Two turned columns carry the front of a removable display shelf on an oak sideboard, and each stands on a base that must hold it down to the worktop. Measured from the column's axis and the worktop's surface, the column has a 62 mm shoulder at 40 mm height and a 19.9 mm spigot reaching down to 1 mm. A hand-tightened M6 screw comes up through the worktop 25 mm outboard of the axis and ends 13.4 mm above the surface; it will be undone for every move. The worktop's flat ends 75 mm outboard. A forward pull on the shelf puts 19 N·m on each column's foot. The sideboard is in 1890s style and the base is in full view. Make 120 a year.

The 19 N·m tries to tip the base over its front edge, against the screw. A base 118 mm square puts that edge 59 mm from the screw's line, so the screw pulls with 19 / 0.059, about 320 N. A narrower base would raise that force.

Threads cut in oak would wear with repeated moves, so the screw goes into a steel insert, M6 inside and 10 mm outside. Its pilot is 8 mm wide and 31 deep, which leaves 9 mm of wood above it. About 10 mm remains between insert and spigot hole.

The spigot hole is 20 mm and goes right through, for the longest glue joint and an easy bore.

The block is oak, routed with steps, a round and two hollows on all four sides, every one open to the cutter. It narrows to 74 mm at the top, a 6 mm margin round the column's shoulder.

The part in FreeCAD (millimetres):

```python
"""Column base."""

import math

import FreeCAD as App
import Part
from FreeCAD import Vector

SPIGOT_D = 20
BASE_W = 118
BASE_H = 40
WING_OUT = 25
INSERT_D = 10
INSERT_L = 25
BASE_EDGE = [(0, 0), (0, 6), (3, 6), (3, 9), (8, 16, 10), (15, 23, -12), (15, 26), (19, 26), (22, 31, -7), (22, BASE_H)]


def moulded(half, edge):
    """A block with the edge mitred round its four sides."""
    y = -(half + 1)
    start = Vector(0, y, 0)
    profile = []
    for inset, z, *radius in edge:
        end = Vector(half - inset, y, z)
        if radius:
            r = radius[0]
            chord = end - start
            sag = abs(r) - math.sqrt(r**2 - (chord.Length / 2) ** 2)
            # a positive radius bulges outwards, a negative one is hollow
            outward = Vector(chord.z, 0, -chord.x).normalize()
            middle = (start + end) * 0.5 + outward * math.copysign(sag, r)
            profile.append(Part.Arc(start, middle, end).toShape())
        else:
            profile.append(Part.makeLine(start, end))
        start = end
    profile.append(Part.makeLine(start, Vector(0, y, edge[-1][1])))
    profile += [e.mirror(Vector(0, 0, 0), Vector(1, 0, 0)) for e in reversed(profile)]
    bar = Part.Face(Part.Wire(profile)).extrude(Vector(0, 2 * (half + 1), 0))
    return bar.common(bar.rotated(Vector(0, 0, 0), Vector(0, 0, 1), 90))


spigot_hole = Part.makeCylinder(SPIGOT_D / 2, BASE_H + 2, Vector(0, 0, -1))
insert_hole = Part.makeCylinder((INSERT_D - 2) / 2, INSERT_L + 6, Vector(0, WING_OUT, 0))

result = moulded(BASE_W / 2, BASE_EDGE).cut(spigot_hole).cut(insert_hole).removeSplitter()
Part.show(result)
```
